- Closes the box on a robot's turret where the cable harnesses plug in. It comes off whenever a harness is changed.
- Datum: the centre of the box's rim.
- The rim is flat, 98 × 120 mm, with corners of 24 mm radius. It has M4 threads at the corners of a 78 × 96 mm rectangle.
- A rubber gasket 1.5 mm thick lies on the rim, with an opening of 80 × 96 mm.
- Nothing inside stands above the rim.
- The plugs inside carry 200 V for the motors. The box is part of the turret's iron casting, which is earthed.
- Spatter and grinding dust fall on it from above.
- Yearly need: 800.

Nothing inside stands above the rim, so the lid can be flat and needs no bends. I laser cut it from 2 mm steel sheet, which hot spatter does not burn through as it might a plastic lid, and powder coat it.

The outline follows the rim, so no edge sticks out to catch a sleeve or a cable. The four holes are 4.5 mm for M4 screws. With the 24 mm corner radius, 3.3 mm of sheet remains outside each hole, and the screw head still sits fully on the lid.

The gasket and the powder coat part the lid from the casting, and plain screw heads would bear on the coat, so nothing would surely earth it. A loose 200 V core could then make it live. So each screw gets a toothed lock washer M4, 8 mm across, under its head, which bites through the coat and earths the lid through the screw. With 0.8 mm of washer, 2 mm of lid and 1.5 mm of gasket under its head, an M4 x 10 screw still reaches 5.7 mm into the iron.

CAD program (build123d, mm):

```python
"""Junction lid. The origin is the centre of its underside, which lies on the gasket, 1.5 mm above the centre of the rim; +Z is up."""

import math
from build123d import *

PITCH = {3: 0.5, 4: 0.7, 5: 0.8, 6: 1, 8: 1.25, 10: 1.5, 12: 1, 16: 2, 32: 1.5, 36: 1.5}  # by thread diameter: coarse, but fine for M12, M32 and M36
CLEARANCE = {3: 3.4, 4: 4.5, 5: 5.5, 6: 6.6, 8: 9, 10: 11, 16: 18}
SHEET_T = 2
JUNCTION = (98, 120)
JUNCTION_SCREWS = (78, 96)
WAYS = {"+X": Vector(1, 0, 0), "-X": Vector(-1, 0, 0), "+Y": Vector(0, 1, 0), "-Y": Vector(0, -1, 0), "+Z": Vector(0, 0, 1), "-Z": Vector(0, 0, -1)}
ORIGIN = (0, 0, 0)


def plane(at, up):
    return Plane(origin=at, x_dir=WAYS["+Y" if up[1] == "X" else "+X"], z_dir=WAYS[up])


def grid(at, up, size):
    """The four corners of a bolt rectangle."""
    return [plane(at, up).from_local_coords((i * size[0] / 2, j * size[1] / 2)) for i, j in ((-1, -1), (1, -1), (1, 1), (-1, 1))]


def contour(circles, inset=0):
    """An outline of arcs (x, y, r), anticlockwise, joined by their tangents; a negative radius is a hollow."""
    arcs = [(Vector(x, y), r - inset) for x, y, r in circles]
    if len(arcs) == 1:
        with BuildSketch() as disc:
            with Locations(arcs[0][0]):
                Circle(arcs[0][1])
        return disc.sketch
    tangents = []
    for (a, ra), (b, rb) in zip(arcs, arcs[1:] + arcs[:1]):
        heading = math.atan2((b - a).Y, (b - a).X) + math.asin((ra - rb) / (b - a).length)
        outward = Vector(math.sin(heading), -math.cos(heading))
        tangents.append((a + outward * ra, b + outward * rb))
    with BuildSketch() as outline:
        with BuildLine():
            for (start, end), (following, _) in zip(tangents, tangents[1:] + tangents[:1]):
                Line(start, end)
                TangentArc(end, following, tangent=end - start)
        make_face()
    return outline.sketch


def oblong(size, r, at=(0, 0)):
    """The corner arcs of a rounded rectangle."""
    return [(at[0] + i * (size[0] / 2 - r), at[1] + j * (size[1] / 2 - r), r) for i, j in ((-1, -1), (1, -1), (1, 1), (-1, 1))]


def slab(circles, levels, on=Plane.XY):
    """An outline lofted through levels (height, inset): draft and chamfers of a cast body."""
    with BuildPart() as body:
        for height, inset in levels:
            with BuildSketch(on.offset(height)):
                add(contour(circles, inset))
        loft(ruled=True)
    return body.part


def broken(profile):
    """The corners (r, z) of a half section that is given as (diameter, z) or (diameter, z, chamfer)."""
    points, corners = [Vector(p[0] / 2, p[1]) for p in profile], []
    for k, (given, point) in enumerate(zip(profile, points)):
        ends = [point + (other - point).normalized() * given[2] for other in (points[k - 1], points[(k + 1) % len(points)])] if len(given) > 2 else [point]
        corners += [(end.X, end.Y) for end in ends]
    return corners


def turned(profile, at=ORIGIN, up="+Z"):
    """A half section revolved about an axis."""
    on = plane(at, up)
    with BuildPart() as body:
        with BuildSketch(Plane(on.origin, on.x_dir, -on.y_dir)):
            with BuildLine():
                Polyline(*broken(profile), close=True)
            make_face()
        revolve(axis=Axis(on.origin, on.z_dir))
    return body.part


def block(size, r, z0, z1, at=ORIGIN, up="+Z", draft=0):
    """A rounded block of that size at z1 that widens toward z0 by its draft."""
    return slab(oblong(size, r), [(z0, -abs(z1 - z0) * math.tan(math.radians(draft))), (z1, 0)], plane(at, up))


DRILL_POINT, JOBBER_POINT = 0.18, 0.3  # of the diameter: at 140 degrees, and at 118 on the drill press and before a reamer
LEAD_IN = 0.6


def tap_drill(thread):
    return round(thread - PITCH[thread] + 0.001, 1)


def ream_drill(d):
    return round(d - 0.1, 1)


def cutter(cut):
    """What a feature takes away, at the origin."""
    d, low, top = cut.size, -cut.depth, cut.over
    if cut.kind in ("face", "pocket"):
        return block(cut.size, cut.r or 0.5, low, top)
    if cut.kind in ("slot", "slit"):
        with BuildPart() as slot:
            with BuildSketch(Plane.XY.offset(low)):
                SlotOverall(max(d), min(d), rotation=90 * (d[1] > d[0]))
            extrude(amount=top - low)
        return slot.part
    if cut.kind == "track":
        with BuildPart() as track:
            with BuildSketch(Plane.XY.offset(low)):
                add(contour(cut.path, -d / 2))
                add(contour(cut.path, d / 2), mode=Mode.SUBTRACT)
            extrude(amount=top - low)
        return track.part
    if cut.kind == "edge":
        side = -1 if cut.mouth else 1
        tip = side * (d + low)
        bevel, wall = slab(cut.path, [(low, tip), (top, side * (d + top))]), slab(cut.path, [(low, tip - side * d), (top, tip - side * d)])
        with BuildPart() as edge:
            add(bevel if cut.mouth else wall)
            add(wall if cut.mouth else bevel, mode=Mode.SUBTRACT)
        return edge.part
    if cut.kind == "tap" and not cut.through:
        core, end = tap_drill(d), low - 3 * PITCH[d]
        return turned([(0, top), (d, top), (d, low), (core, low), (core, end), (0, end - DRILL_POINT * core)])
    if cut.kind == "ream" and not cut.through:
        core, end = ream_drill(d), low - cut.short
        return turned([(0, top), (d, top), (d, low), (core, low), (core, end), (0, end - JOBBER_POINT * core)])
    if cut.island:
        return turned([(cut.island - 2 * LEAD_IN, top), (d, top), (d, low), (cut.island, low), (cut.island, -LEAD_IN)])
    mouth = [(d + 2 * LEAD_IN, 0), (d, -LEAD_IN)] if cut.fit else [(d, top)]
    return turned([(0, mouth[0][1]), *mouth, (d, low), (0, low - cut.point * d * (cut.kind == "drill" and not cut.through))])


def machine(cuts):
    """Cuts the features into the part being built."""
    if cuts:
        add([place * tool for cut in cuts for tool in cutter(cut).solids() for place in cut.seats()], mode=Mode.SUBTRACT)


def pierce(spots, d):
    """Round holes in the sketch being built."""
    with Locations(*spots):
        Circle(d / 2, mode=Mode.SUBTRACT)


def lid_flat(size, r, screws):
    with BuildSketch() as flat:
        RectangleRounded(*size, r)
        pierce(grid(ORIGIN, "+Z", screws), CLEARANCE[4])
    return flat.sketch


def junction_lid_flat():
    return lid_flat(JUNCTION, 24, JUNCTION_SCREWS)  # toothed washers under the screw heads bite through the coat, and earth the lid


flat = junction_lid_flat()
thickness = SHEET_T
cuts = ()

with BuildPart() as part:
    extrude(flat, thickness, dir=(0, 0, 1))
    machine(cuts)

result = part.part
```
